A disc is wanted to hold the inner ring of a crossed roller bearing on the turning hub of a powered leg joint. A drive plugs into the hub through it.

Datum: joint axis z, outward positive.
1. Bearing inner ring: 40 mm bore, 45 mm outside, face at z -6. The hub ends at z -6.2.
2. Hub threads: five M3 at 15 mm radius, at 0, 45, 135, 180 and 270 degrees.
3. The drive's face rides on pads at z -3.3, and can be pressed down to z -4. Its 11.8 mm pilot enters on the axis. Three 7 mm pins enter at 15 mm radius, at 90, 225 and 315 degrees, and must bear on the hub alone.
4. A fixed ring of 47.5 mm bore surrounds the disc.
5. The joint sees 15 N m of tilt. Drives are changed by hand.

The pins must load the hub and never this disc, so their holes are 7.6 mm and the pilot's is 12.3 mm. The hand that fits a drive can't see the holes, so the pin holes are countersunk and the centre bore has a 1 mm chamfer to guide them in.

The disc fills the 2 mm between the bearing and the drive's lowest place. It rests on the inner ring and clears the hub's end by 0.2 mm, so the five screws squeeze the ring first. They pull 5 mm inside it, so the disc dishes, and at about 1.1 kN in all, 210 N a screw, its bore touches the hub. Of any further pull the ring gets some 64%. To stay seated all round under the tilt, the ring needs 2 x 15 / 0.020 = 1500 N. Tighten the screws to 0.4 N m, about 670 N each or 3.3 kN in all: the ring then gets 1.1 + 0.64 x 2.2 = 2.5 kN. An M3 screw's full torque, 1 N m or more, would bend the disc for good. At 43.5 mm outside it covers 1.75 mm of the ring's face all round, and stays 2 mm clear of the fixed ring.

Countersunk M3 heads take 1.7 mm of the 2 mm thickness. With so little metal left under them I use 7075-T6. It is turned, then drilled and countersunk from one side.

The model, in CadQuery:

```python
"""Inner clamp."""

import math
import cadquery as cq

M3_CLEAR = 3.4
FACE_Z = -4  # the lowest place of the drive's face
DRIVE_PIN_HEAD = 7
DRIVE_PIN_RADIUS = 15
DRIVE_PIN_ANGLES = (90, 225, 315)  # unevenly spaced, so that the output mates in one position only
PILOT_D = 12
BUSH_LEAD = 0.5
INNER_SHOULDER_D = 43.5
CLAMP_T = 2
CLAMP_PLAY = 0.6
PIVOT_HOLES = 8


def polar(radius, degrees):
    return radius * math.cos(math.radians(degrees)), radius * math.sin(math.radians(degrees))


DRIVE_PINS = [polar(DRIVE_PIN_RADIUS, angle) for angle in DRIVE_PIN_ANGLES]
PIVOT_SCREWS = [polar(DRIVE_PIN_RADIUS, angle) for angle in range(0, 360, 360 // PIVOT_HOLES) if angle not in DRIVE_PIN_ANGLES]
PIVOT_TOP = FACE_Z - CLAMP_T
SINK_D = 6.8

clamp = (
    cq.Workplane("XY", origin=(0, 0, PIVOT_TOP))
    .circle(INNER_SHOULDER_D / 2)
    .circle((PILOT_D + CLAMP_PLAY / 2) / 2)
    .extrude(CLAMP_T)
    .faces(">Z").edges(cq.selectors.RadiusNthSelector(-1)).chamfer(0.3)
    .faces(">Z").edges(cq.selectors.RadiusNthSelector(0)).chamfer(1)
)

clamp = (
    clamp.copyWorkplane(cq.Workplane("XY", origin=(0, 0, FACE_Z)))
    .pushPoints(PIVOT_SCREWS)
    .cskHole(M3_CLEAR, SINK_D, 90)
    .pushPoints(DRIVE_PINS)
    .cskHole(DRIVE_PIN_HEAD + CLAMP_PLAY, DRIVE_PIN_HEAD + CLAMP_PLAY + 2 * BUSH_LEAD, 90)
)

result = clamp
```
